- Job: carry the plastic top cover of a vehicle from its sheet-steel wall.
- Datum: the wall's inner face (x = 0, inward positive) at the cover's underside (z = 0).
- Wall: 1.5 mm steel, ending at z = -13. Two of the eight places lie on a wall curved to a 1.7 m radius. The part is fixed there for good.
- Cover: flat underside from about x = 15 inward, sloping down at 45° to the wall.
- Cover screw: M5 from above, into a self-clinching nut that needs a 6.4 mm hole. Screw and 15 mm washer must be hidden by a deck whose edge is at x = 68.5.
- Load: a hand pressing on the cover, 150 N at the screw.
- Room: x up to 170.
- Indoors, 5 to 40 °C; 1,600 a year.

The deck's edge decides the reach. A 15 mm washer is hidden from x = 76 inward, so the nut goes there and the tab ends at 88 mm, with nearly 9 mm of metal beyond the hole.

That is a long arm for a thin wall. At 150 N it bends the root with 11.4 N m. A strip 64 mm wide and 3 mm thick has a section modulus of 96 mm³, which gives 119 MPa, within what DC01 bears. The width also spreads the pull on the wall, and on the curved places a flat tab this wide leaves a gap of only 0.3 mm.

The wall itself is too weak for this arm. It takes the same 11.4 N m, and a 64 mm width of its 1.5 mm sheet has a section modulus of only 24 mm³. That gives 475 MPa, where DC01 may yield from 140 MPa; even if twice that width shares the load, 238 MPa remain. A wider tab is no way out: it would need some 220 mm, and would leave a gap of 3.6 mm on the curved places. So the wall's designer is asked for 3 mm sheet, which brings the wall down to the tab's own 119 MPa. The same thickness is asked for the channel behind the wall's light groove, which alone carries the moment across the groove under the six tabs on the straight sides. The wall grows outward, so that the tab and all else inside it stay where they are; the shell gets 3 mm wider and longer, and some 9 kg heavier. Only on that wall is the tab good for its 150 N.

Two 45° bends take it from the wall to the flat. The slope between them follows the cover's own and stays about 1.3 mm off it, so the cover rests on the flat alone. The back runs down to z = -35 and leaves some 15 mm of flat against the wall for spot welds. Laser cutting and two bends make it.

The model, in FreeCAD:

```python
"""Cover tab. Its back lies on the wall at x = 0, its top under the cover at z = 0."""

import FreeCAD as App
import Part
from FreeCAD import Vector

CREASE_Z = 275
TOP_Z = 290
TAB_W = 64
TAB_T = 3
TAB_DROP = 35
TAB_REACH = 88
TAB_SCREW = 76
CLINCH_HOLE = 6.4


def offset_line(points, t):
    """The corners of a line that runs t to the left of the given one."""
    ways = [(b - a).normalize() for a, b in zip(points, points[1:])]
    left = [Vector(-w.z, 0, w.x) for w in (ways[0], *ways, ways[-1])]
    return [p + (a + b) * (t / (1 + a.dot(b))) for p, a, b in zip(points, left, left[1:])]


def round_corners(shape, corners, r):
    """Fillet the edges along y whose middles are at the corners."""
    edges = [e for e in shape.Edges if any(e.CenterOfMass.distanceToPoint(c) < 0.01 for c in corners)]
    return shape.makeFillet(r, edges)


def folded(points, t, r, width):
    """A strip bent to the left: t thick to the left of the points, with inside radius r."""
    near = [Vector(x, 0, z) for x, z in points]
    far = offset_line(near, t)
    section = Part.Face(Part.makePolygon(near + far[::-1] + near[:1]))
    section.translate(Vector(0, -width / 2, 0))
    strip = section.extrude(Vector(0, width, 0))
    strip = round_corners(strip, far[1:-1], r)
    return round_corners(strip, near[1:-1], r + t)


knee = TOP_Z - CREASE_Z + 2
tab = folded([(TAB_REACH, 0), (knee, 0), (0, -knee), (0, -TAB_DROP)], TAB_T, TAB_T, TAB_W)
hole = Part.makeCylinder(CLINCH_HOLE / 2, TAB_T + 2, Vector(TAB_SCREW, 0, -TAB_T - 1))

result = tab.cut(hole)
Part.show(result)
```
